Design the base of a freezer drawer that carries six plates, each 127.76 x 85.48 mm, 14.4 mm high or more and up to 0.3 kg. It slides dry at -80 °C on a flat sheet between flanges 135.4 mm apart and 14.4 mm high, and mustn't freeze down or let low plates slip sideways. Seven cross walls stand on it with feet 128 mm wide and 0.8 mm thick, on which the plates rest. Each foot has two 3.2 mm holes, 60 mm apart; measured from the front wall's face, these lie at 8 mm and then from 82.8 to 532.8 mm in 90 mm steps. The front wall's bend takes up the first 1.6 mm, and the rack's back stops the drawer at 545.8 mm. Side rails begin 34 mm above the running surface. Gloved users must be able to raise a plate from below. A full drawer may hang 500 mm out. Yearly quantity: 7,000.

Low plates need a side stop and the hanging drawer needs depth in its base, so the floor is a shallow channel of 0.6 mm 304 stainless. A turret press makes the holes and small forms, and a brake folds the sides.

The sides are 12 mm high and lean out 7 degrees. They are 130 mm apart where the plate sits, and 133.8 mm outside at the tips, which leaves 0.8 mm a side to the flanges. Their ends are chamfered 6 mm to lead in.

Two pressed runners, 2 mm wide and 0.5 mm high, keep contact with the sheet to about 4% of the floor, so frost has little to hold. Pegs of 3 mm, raised 0.35 mm, place each wall and stay below the top of its foot.

A 50 mm hole under each plate lets a finger push it up. Half-round finger notches of 10 mm radius stop 2 mm short of the bends, so the folded edges that carry the open drawer stay whole.

CAD program (CadQuery, mm):

```python
"""Drawer floor."""

import math

import cadquery as cq

THIN, THICK = 0.6, 0.8  # gauges
BAYS, BAY_PITCH, BAY_W = 6, 90, 130
DRAWER_L = BAYS * BAY_PITCH + THICK
TAIL = 5  # the floor runs on past the rear wall to meet the back
FLOOR_FRONT, FLOOR_REAR = 2 * THICK - DRAWER_L / 2, DRAWER_L / 2 + TAIL
SIDE_H, SIDE_ANGLE, SIDE_CHAMFER, FLAT_W = 12, 83, 6, BAY_W - 2 * THIN
FINGER_R, LAND = 10, 2  # the finger notches end short of the bend, on which the open drawer bears
FINGER_X = FLAT_W / 2 - LAND
PUSH_D = 50  # a hole under the middle of each plate, to push it up level
RUNNER_W, RUNNER_H, RUNNER_PITCH, RUNNER_L = 2, 0.5, 96, 530  # two beads keep the floor from freezing to the shelf
PEG_D = 3
PEG_H = 0.35
PEG_PITCH = 60
PEG_Y = 8
BAY_Y = [(i - (BAYS - 1) / 2) * BAY_PITCH for i in range(BAYS)]  # from the middle of the drawer
DIVIDER_Y = [y + (BAY_PITCH + THICK) / 2 for y in BAY_Y[:-1]]  # their rear faces
PEG_ROWS = [PEG_Y - DRAWER_L / 2] + [y - PEG_Y for y in (*DIVIDER_Y, DRAWER_L / 2)]


def half_channel(width, height, t, angle=90):
    """Section of the right half of a folded channel."""
    bend_x = width / 2 - 2 * t
    a = math.radians(angle)
    return (
        cq.Workplane("XZ", origin=(0, FLOOR_REAR, 0))
        .lineTo(bend_x, 0)
        .tangentArcPoint((bend_x + 2 * t * math.sin(a), 2 * t * (1 - math.cos(a))), relative=False)
        .polarLine(height - 2 * t, angle)
        .polarLine(t, angle + 90)
        .polarLine(height - 2 * t, angle + 180)
        .tangentArcPoint((bend_x, t), relative=False)
        .lineTo(0, t)
        .close()
    )


floor = (
    half_channel(BAY_W + 2 * THIN, SIDE_H, THIN, SIDE_ANGLE)
    .extrude(FLOOR_REAR - FLOOR_FRONT)
    .faces(">Z")
    .edges("not |Y")
    .chamfer(SIDE_CHAMFER)  # leads the drawer in
    .mirror("YZ", union=True)
)

# Finger notches and push holes
fingers = (
    cq.Workplane("XY")
    .rarray(2 * FINGER_X, BAY_PITCH, 2, BAYS)
    .circle(FINGER_R)
    .extrude(THIN)
    .intersect(cq.Workplane("XY").box(2 * FINGER_X, DRAWER_L, THIN, centered=(True, True, False)))
)
push_holes = cq.Workplane("XY").pushPoints([(0, y) for y in BAY_Y]).circle(PUSH_D / 2).extrude(THIN)
floor = floor.cut(fingers).cut(push_holes)

# Runners pressed down, pegs pressed up
runners = (
    cq.Workplane("YX")
    .pushPoints([(0, -RUNNER_PITCH / 2), (0, RUNNER_PITCH / 2)])
    .slot2D(RUNNER_L + 2 * RUNNER_H, RUNNER_W + 2 * RUNNER_H)
    .extrude(RUNNER_H, taper=45)
)
floor = floor.union(runners).cut(runners.translate((0, 0, THIN)))

pegs = (
    cq.Workplane("XY")
    .pushPoints([(x, y) for y in PEG_ROWS for x in (-PEG_PITCH / 2, PEG_PITCH / 2)])
    .circle(PEG_D / 2)
    .extrude(PEG_H)
)
floor = floor.union(pegs.translate((0, 0, THIN))).cut(pegs)

result = floor
```
